To cool itself near flames, a robot carries a spray head on a stalk above its flat steel deck, and this raised base holds the stalk over a 30 mm hole where the water tube comes up. The stalk has a 58 mm flange with four M3 screws on a 44 mm circle; under the flange a hose tail with a 17 mm ferrule hangs down 20 mm and must stay above the deck. The head's top is 155 mm above the flange and may be knocked with 100 N. It's welded to the deck in the open, and 30 are made a year.

Height comes from the hose tail: the base is 26 mm high, so the 20 mm ferrule ends 6 mm above the deck. A 22 mm hole in the top lets the ferrule through.

A knock of 100 N at 155 mm gives 15.5 N m. Shared by two pairs of screws 31 mm apart, that is 250 N on each M3, which a thread tapped straight into 3 mm steel can hold, so no nuts are needed inside.

The base is a folded lid, 112 × 200 mm, of mild steel like the deck it is welded to. Four flanges bend down from one laser-cut blank, and their lower edges give a weld all round. Folding alone leaves the four corners between the flanges open, with a notch 6 mm square at the bends, and water would run in there and down the deck's hole. So each corner is welded shut, from the lower edge up through the notch, before the base is welded down and painted: a copper block can then still be held inside, to back the weld across the notch. The stalk sits 62 mm forward of the middle.

The part in CadQuery (millimetres):

```python
"""Spray base."""

import cadquery as cq


def corners(x, y):
    return [(-x, -y), (x, -y), (x, y), (-x, y)]


SHEET, BEND = 3, 3  # the shell's steel and its inside bend radius
SPRAY_Y = 250
SPRAY_BASE = (112, 200, 26)
SPRAY_BASE_Y = 312
STALK_PCD = 44
LOW = (True, True, False)


def channel(x, y, height, bends, t=SHEET, r=BEND):
    """A panel with two flanges bent down from it, along the axis named by bends."""
    inner = (x - 2 * t, y) if bends == "Y" else (x, y - 2 * t)
    edges = f"|{bends} and >Z"
    outside = cq.Workplane().box(x, y, height, centered=LOW).edges(edges).fillet(r + t)
    inside = cq.Workplane().box(*inner, height - t, centered=LOW).edges(edges).fillet(r)
    return outside.cut(inside)


def low_cover(size, t=SHEET, r=BEND):
    """A panel with a flange bent down from each side, notched at the corners of the bends."""
    x, y, height = size
    notch = t + r
    flanges = cq.Workplane().rect(x, y).rect(x - 2 * t, y - 2 * t).extrude(height - notch)
    return (
        channel(x, y - 2 * notch, height, "Y")
        .union(channel(x - 2 * notch, y, height, "X"))
        .union(flanges)
    )


def corner_welds(body, size, t=SHEET, r=BEND):
    """They shut the seams between a low cover's flanges, and the notches at the bends above them."""
    x, y, height = size
    seam, notch = t + 0.5, t + r  # a seam's root runs 0.5 through
    body = body.union(
        cq.Workplane()
        .pushPoints(corners((x - seam) / 2, (y - seam) / 2))
        .box(seam, seam, height - notch, centered=LOW)
    )
    # an eighth of a ball, 0.5 under the bends' outside
    ball = cq.Workplane().sphere(notch - 0.5, angle1=0, angle2=90, angle3=90)
    for k, (px, py) in enumerate(corners(x / 2 - notch, y / 2 - notch)):
        body = body.union(
            ball.rotate((0, 0, 0), (0, 0, 1), 180 + 90 * k).translate((px, py, height - notch))
        )
    return body


base = low_cover(SPRAY_BASE)
base = corner_welds(base, SPRAY_BASE)  # they keep water from the deck's hole
base = (
    base.faces(">Z")
    .workplane(origin=(0, SPRAY_Y - SPRAY_BASE_Y, SPRAY_BASE[2]))
    .hole(22, SHEET)
    .polarArray(STALK_PCD / 2, 45, 360, 4)
    .hole(3, SHEET)  # M3
)

result = base
```
